- Corner upright of a rail-running tote robot. It joins the frame and guides two sliding wheel carriers.
- Datum: x, y from the robot's middle, z from the rails.
- Frame and side wall bear at y 228: M6 at x 321, z 462 and 480; M4 at x 319, z 540, 620, 700, 755.
- End wall bears at x 334: M5 at y 247, z 560, 640, 720.
- Two guide rails, 12 wide and 270 long, six M3 each at 50 pitch. One faces out: base x 332.5, y 243, mid-height 325. One faces in: base x 315.5, y 253.5, mid-height 495. Carriages must not run off.
- Braking pushes along x with 490 N at z 385 and, the other way, 340 N at z 570.
- A tote 450 wide rises past it, up to 10 off line.
- A sling near the top takes 550 N.
- Room: y to 278, z from 8 to 807.
- 800 a year, plus 800 mirrored.

The rail bases are 17 apart and the end wall's face lies 1.5 outside one of them. A 20 x 45 aluminium flat bar therefore suits, with a seat milled 1.5 deep into each side. Each seat is 13 wide for a 12 rail, so the rail is pushed against one edge and lies straight without a fixture.

The rails overlap in height. Their screw holes are 8.5 deep from both sides of a 17 mm web, but lie 10.5 apart across it, so they don't meet. M3 screw heads beyond the rail ends keep the carriages on.

The lower push bends the bar with 490 x 77 = 38 N m, about 16 MPa at the frame bolts.

The foot is cut back 7.5 over 13 of height. With the 3 mm gap to the tote this catches one 10.5 aside. A countersunk 10.5 eye at z 792 takes the sling. Two shallow seams are milled as well. The bar is sawn to 788, and all threads are made in a jig.

The model, in CadQuery:

```python
"""Post. The corner at +x, +y, about the middle of its section. Each rail is pushed against one edge of its milled seat."""

import math
import cadquery as cq

SIDE_OUT = 237.5  # middle to carrier face
LEAD_IN = math.tan(math.radians(60))  # height over depth of the slopes that lead gripper and tote in

POST_X, POST_Y, POST_W, POST_D = 324, 250.5, 20, 45
POST_FOOT, POST_TOP, POST_EYE, POST_SEAM = 17, 805, 792, 495
SEAM_H, SEAM_DEPTH = 12, 1
LONG_SEAM_X, LONG_SEAM_W = 3, 2  # up the post's outer face
POST_LEAD = 7.5
WALL_SCREW_X, WALL_SCREWS = 319, (540, 620, 700, 755)
END_WALL_EAR = 750
END_WALL_SCREW_U, END_WALL_SCREWS = 247, (560, 640, 720)
BEARER_BOLT_X, BEARER_BOLTS = 321, (462, 480)
RAIL_L = 270
RAIL_W = 12
RAIL_SCREWS = range(-125, 126, 50)
RAIL_SEAT, RAIL_STOP_ASIDE, RAIL_STOPS = 1.5, 10.5, (-RAIL_L / 2 - 2, RAIL_L / 2 + 2)  # on the posts: milled seat, and screw heads that keep the carriages on
SIDE_RAIL_A = 16
SIDE_RAIL_Z = 495
END_RAIL_U = 243
END_RAIL_Z = 325

outer, inner = POST_W / 2, -POST_D / 2
inner_face = cq.Workplane("XZ", origin=(0, inner, 0))
end_face = cq.Workplane("YZ", origin=(outer, 0, 0))

post = (
    cq.Workplane("XY", origin=(0, 0, POST_FOOT))
    .rect(POST_W, POST_D)
    .extrude(POST_TOP - POST_FOOT)
    .edges("|Z")
    .fillet(1)
)
post = (
    post.copyWorkplane(inner_face)
    .pushPoints([(WALL_SCREW_X - POST_X, z) for z in WALL_SCREWS])
    .hole(4, 13)
    .pushPoints([(BEARER_BOLT_X - POST_X, z) for z in BEARER_BOLTS])
    .hole(6, 19)
)
post = (
    post.copyWorkplane(end_face)
    .pushPoints([(END_WALL_SCREW_U - POST_Y, z) for z in END_WALL_SCREWS])
    .hole(5, 13)
)

for s, y, z in ((1, END_RAIL_U - POST_Y, END_RAIL_Z), (-1, SIDE_OUT + SIDE_RAIL_A - POST_Y, SIDE_RAIL_Z)):
    face = cq.Workplane(cq.Plane(origin=(s * outer, y, z), xDir=(0, 1, 0), normal=(s, 0, 0)))
    seat = (
        face.center(-0.5, 0)
        .rect(RAIL_W + 1, RAIL_L + 10)
        .extrude(-RAIL_SEAT)
        .edges("|X")
        .fillet(5)
    )
    post = (
        post.cut(seat)
        .copyWorkplane(face.workplane(offset=-RAIL_SEAT))
        .pushPoints([(0, dz) for dz in RAIL_SCREWS])
        .hole(3, 8.5)
        .copyWorkplane(face)
        .pushPoints([(RAIL_STOP_ASIDE, dz) for dz in RAIL_STOPS])
        .hole(3, 12)
    )

# eye for the recovery sling
post = post.copyWorkplane(end_face).pushPoints([(2, POST_EYE)]).cskHole(10.5, 14, 90)

for x, y in ((-outer, -inner - SEAM_DEPTH), (outer - SEAM_DEPTH, inner)):
    seam = cq.Workplane("XY", origin=(x, y, POST_SEAM - SEAM_H / 2)).box(
        outer - x, -inner - y, SEAM_H, centered=False
    )
    post = post.cut(seam)

long_seam = (
    cq.Workplane("XZ", origin=(0, -inner, 0))
    .center(LONG_SEAM_X, END_WALL_EAR / 2)
    .slot2D(END_WALL_EAR + LONG_SEAM_W, LONG_SEAM_W, 90)
    .extrude(SEAM_DEPTH)
)
post = post.cut(long_seam)

# leads the tote's corner in
lead = (
    cq.Workplane("YZ")
    .polyline([(inner, POST_FOOT), (inner + POST_LEAD, POST_FOOT), (inner, POST_FOOT + POST_LEAD * LEAD_IN)])
    .close()
    .extrude(POST_W, both=True)
)
post = post.cut(lead)

result = post
```
